A mower's floating hood rests on four flexible stalks, and this piece joins the top of a stalk to the hood. Datum is the centre of the joint. The hood's socket is hard TPU, with a round seat of 10.06 mm and a mouth of 9.2 mm that widens to 12.6 mm at 5.5 mm below the centre. It snaps on from above, lets go at about 200 N, and must swivel by 15 degrees each way in a collision.

The stalk is a coil spring of 2 mm wire, 14 mm outside, whose top end lies 11 mm below the datum; its end coils have a pitch of 2.5 mm. A rubber boot round the spring has a 20 mm neck with an inward lip and has to stay on. Dust and damp get in. With four in each machine, 120,000 are needed a year.

Acetal slides on TPU without grease and takes up hardly any water, so the ball keeps its size. It is injection moulded in a tool that parts through the axis, since ball, collar and thread all undercut.

The ball is 10 mm, 0.8 more than the socket's mouth. Its neck narrows to 6.8 mm and clears the mouth by about half a millimetre at 15 degrees. A tapered core up the middle evens the walls and leaves 25 mm² in the neck: 200 N make 8 MPa.

Below the collar a 10.06 mm spigot, 7 mm long, fills the spring's 10 mm bore. Two turns of low thread, 10.6 mm across, run between the end coils, so the head is screwed on and can't be pulled off.

The collar is 20.6 mm across. The boot's neck stretches over it by 0.6 mm, and the lip catches on its top.

The model, in CadQuery:

```python
"""Ball head; the centre of the joint lies at z = 44, and z runs up toward the hood."""

import math
import cadquery as cq

DRAFT = math.tan(math.radians(1))
STALK_D = 14
STALK_WIRE = 2
STALK_Z = (9, 33)
BALL_D = 10
BALL_Z = 44
STALK_THREAD = (10.6, 2.5, 2)
BOOT_R = (11, 15.5)


def post(x, y, root, tip, d, lean=DRAFT / 1.5):
    """A round boss or core pin along z, d across at its tip and thicker toward its root."""
    length = abs(tip - root)
    return cq.Solid.makeCone(d / 2 + lean * length, d / 2, length, cq.Vector(x, y, root), cq.Vector(0, 0, tip - root))


def band(sections):
    """A smooth strip through sections that have the same number of corners."""
    steps = [float(k) for k in range(len(sections))]
    rails = [cq.Edge.makeSpline(list(spots), parameters=steps) for spots in zip(*sections)]
    faces = [cq.Face.makeRuledSurface(a, b) for a, b in zip(rails, rails[1:] + rails[:1])]
    ends = [cq.Face.makeFromWires(cq.Wire.makePolygon(sections[k], close=True)) for k in (0, -1)]
    return cq.Solid.makeSolid(cq.Shell.makeShell(faces + ends))


SPIGOT_R, SPIGOT_L, COLLAR_R = STALK_D / 2 - STALK_WIRE + 0.03, 7, BOOT_R[0] - 0.7


def spigot(z, way):
    """The outline of a spigot for the stalk's spring, from its shoulder at z to its tip."""
    return [(r, z + way * h) for r, h in ((SPIGOT_R, 0), (SPIGOT_R, SPIGOT_L - 0.4), (SPIGOT_R - 0.4, SPIGOT_L), (0, SPIGOT_L))]


def spigot_thread(middle):
    """It runs between the spring's end coils."""
    d, pitch, turns = STALK_THREAD
    corners = [(SPIGOT_R - 0.3, -0.85), (d / 2, -0.2), (d / 2, 0.2), (SPIGOT_R - 0.3, 0.85)]
    start, steps = middle - pitch * turns / 2, 16 * turns
    sections = []
    for k in range(1, steps):
        angle = math.radians(90 + 360 * turns * k / steps)
        rise = start + pitch * turns * k / steps
        sections.append([cq.Vector(r * math.cos(angle), r * math.sin(angle), rise + z) for r, z in corners])
    return band(sections)


top, r = STALK_Z[1], BALL_D / 2
head = (
    cq.Workplane("XZ")
    .polyline([
        *spigot(top, -1)[::-1],
        (STALK_D / 2, top),
        (COLLAR_R, top + 0.15),
        (COLLAR_R, top + 2.3),
        (4.2, top + 2.6),
        (3.3, BALL_Z - 3),
        (0, BALL_Z - 3),
    ])
    .close()
    .revolve(360, (0, 0, 0), (0, 1, 0))
    .union(cq.Workplane(obj=spigot_thread(top - SPIGOT_L / 2)))
    .union(cq.Workplane("XY", origin=(0, 0, BALL_Z)).sphere(r))
    .cut(cq.Workplane(obj=post(0, 0, top - SPIGOT_L, BALL_Z + 1.5, 3.4, 2 * DRAFT)))
)

result = head
```
